This arm swings up to 37 degrees each way about an axle, 45 times a minute, and pushes a test figure's hand through a rod.

All radii are from the axle. At its root the arm lies on a block 20 mm wide that reaches from 39 to 138 mm. Two M5 bolts come through the block at 54 and 123 mm. Two 6 mm dowels stand 8 mm proud of it at 46 and 131 mm; they carry the torque. On the outer face, the rod's M6 pin must clamp at any radius from 450 to 600 mm. A round weight, 0.7 kg and 50 mm in diameter, is held at 665 mm by an M6 screw from behind.

Design for 24 N m about the axle, reversing, 8 hours a day. Keep the arm light. 24 a year.

A pin that clamps anywhere over 150 mm wants a slot, and a 20 x 20 slot profile has one along its whole length. With the slot facing outward, an M6 slot nut holds the rod's pin at any radius.

The 6063-T6 section is hollow, so it is light, yet has about 10,500 mm⁴ in the swing direction. The full 24 N m gives 24,000 x 10 / 10,500 = 23 MPa, low enough for endless reversals.

The bolts only clamp, through 5.5 mm holes. The torque goes through the dowels, 85 mm apart: 24 / 0.085 = 280 N each. Their 6 mm holes pierce the 2.5 mm back wall, which bears 19 MPa, and the tips stand free in the hollow behind it.

The bar runs from 39 to 680 mm, 641 mm in all. That leaves 15 mm beyond the centre of the weight's 6.6 mm hole. Sawing and one drilling jig make it.

The model, in build123d:

```python
"""Hand lever."""

from build123d import *

LEVER_W = 20
LEVER_FROM = 39
HAND_LEVER_TO = 680
FOOT_LEVER_TO = 660
LEVER_SCREWS = (54, 123)
LEVER_SLOT = [(3.1, 0), (3.1, 3), (5.8, 3), (5.8, 7), (3.6, 9.2)]
LEVER_DOWELS, DOWEL, LEVER_DOWEL_DEPTH = (46, 131), (6, 50), 4  # they carry the torque from block to lever, 280 N each
WEIGHT_R = 665


def aim(at, z, x=None):
    """A place with its z along one way, and its x as near to another as may be."""
    z = Vector(z).normalized()
    x = Vector(x or ((0, 0, 1) if abs(z.Z) < 0.95 else (1, 0, 0)))
    return Plane(Vector(at), x - z * x.dot(z), z).location


def round_bar(d, start, end, mode=Mode.ADD):
    with Locations((0, 0, (start + end) / 2)):
        Cylinder(d / 2, abs(end - start), mode=mode)


def hole(d, start, end):
    round_bar(d, start, end, Mode.SUBTRACT)


def slot_outline(half):
    return [(u, -depth) for u, depth in half] + [(-u, -depth) for u, depth in half[::-1]]


def lever_profile():
    """The slot opens toward +y."""
    with BuildSketch() as section:
        RectangleRounded(LEVER_W, LEVER_W, 2)
        with Locations((0, LEVER_W / 2)):
            Polygon(*slot_outline(LEVER_SLOT)[::-1], align=None, mode=Mode.SUBTRACT)
        with Locations((0, -4.5)):
            Rectangle(15, 6, mode=Mode.SUBTRACT)
    return section.sketch


def lever_end(upper):
    return HAND_LEVER_TO if upper else FOOT_LEVER_TO


def lever_holes(upper):
    return [*[(r, 5.5) for r in LEVER_SCREWS], *([(WEIGHT_R, 6.6)] if upper else [])]


upper = True

with BuildPart() as piece:
    extrude(lever_profile().moved(Pos(0, 0, LEVER_FROM)), amount=lever_end(upper) - LEVER_FROM)
    for r, d in lever_holes(upper):
        with Locations(aim((0, 0, r), (0, 1, 0))):
            hole(d, -LEVER_W, LEVER_W)
    with Locations(*[aim((0, -LEVER_W / 2, r), (0, 1, 0)) for r in LEVER_DOWELS]):
        hole(DOWEL[0], 0, LEVER_DOWEL_DEPTH)

result = piece.part
```
